Spring-loaded bolt for a key box door, 50,000 a year. It must snap behind a keeper when the door is pushed shut, and a motor-driven finger draws it back.

Datum in mm: x from the bolt's centreline, y up from the spring's seat, z forward from the rear guide. Locked, the bolt's tail stands at y 4; it must be able to sink to 0.

- Guide: 12.4 wide, 6.3 deep; door window 12.4 × 6.4 at y 20.0 to 22.6.
- Keeper lip: edge y 23.2, rear face z 6.4; ceiling above it y 26.4. Overlap at least 2.5.
- Spring: Ø4 at x 1.5, 9.2 long when locked.
- Upper stop: Ø2 dowel at x −4.35, y 12.2.
- Drive finger: Ø3 at x 4.7, from y 12.9 down to 9.1.
- Balance lever: Ø3 finger at x −5, y 7.9, moving with the bolt; it suits 6 to 7 g.

Pull on the door: 100 N. Damp air.

All the notches can lie in one flat outline, so the bolt is pressed and sintered from stainless steel. Only the bevel is ground afterwards.

It is 12 × 6 mm and 21.9 long, which puts its tip 2.7 mm behind the keeper's edge. 100 N on 12 × 2.7 mm is 3.1 MPa. The 30° bevel on the rear lets the keeper push the bolt down, and a 0.5 mm land keeps the tip from being sharp.

Two side notches, 3.3 deep and 7.4 high, take the dowel and the drive finger. Their height lets the bolt sink the full 4 mm without touching the finger. A smaller notch holds the balance lever with 0.2 mm of play a side. The spring sits in a slot 5.2 mm deep in the tail. The webs between all these are at least 1.6 mm. The volume of 974 mm³ at 6.8 g/cm³ gives 6.6 g, as the lever needs.

The part in CadQuery (millimetres):

```python
"""Bolt. The tail lies on y = 0."""

from math import asin, cos, degrees, radians, sin, tan
import cadquery as cq

BOLT_W = 12
BOLT_T = 6
BOLT_Y = 79.5
BOLT_L = 21.9
BEVEL, LAND, BOLT_SLOT, SLOT_X, BOLT_NOTCH, STROKE, PLAY = 60, 0.5, (4.4, 5.2), 1.5, (3.3, 7.4), 4, 0.2
BALANCE = (-10.3, 81.4)
BALANCE_ARM = 5.7
PIVOT = (14.5, 86.5)
FINGER = 10
FINGER_R = 1.5
ROCK = 11
NOTCH_FOOT = PIVOT[1] + FINGER * sin(radians(ROCK)) - FINGER_R - PLAY
BALANCE_ROCK = degrees(asin(STROKE / 2 / BALANCE_ARM))
BALANCE_TIP = BALANCE[0] + BALANCE_ARM * cos(radians(BALANCE_ROCK)), BALANCE[1] + STROKE / 2

bevelled = True

notch_y = NOTCH_FOOT - BOLT_Y + BOLT_NOTCH[1] / 2

bolt = (
    cq.Workplane("XY")
    .box(BOLT_W, BOLT_L, BOLT_T, centered=(True, False, False))
    .moveTo(SLOT_X, 0)
    .rect(BOLT_SLOT[0], 2 * BOLT_SLOT[1])
    .cutBlind(BOLT_T)
    .moveTo(-BOLT_W / 2, BALANCE_TIP[1] - BOLT_Y)  # for the balance lever
    .rect(2 * BOLT_NOTCH[0], 2 * (FINGER_R + PLAY))
    .cutBlind(BOLT_T)
    .pushPoints([(side * BOLT_W / 2, notch_y) for side in (-1, 1)])
    .rect(2 * BOLT_NOTCH[0], BOLT_NOTCH[1])
    .cutBlind(BOLT_T)
    .edges("|Z")
    .fillet(0.3)
)

if bevelled:
    slope = tan(radians(BEVEL))
    tip = BOLT_L + LAND / slope
    wedge = (
        cq.Workplane("YZ")
        .polyline([(BOLT_L - BOLT_T / slope, -LAND), (tip, -LAND), (tip, BOLT_T)])
        .close()
        .extrude(BOLT_W, both=True)
    )
    bolt = bolt.cut(wedge)

result = bolt
```
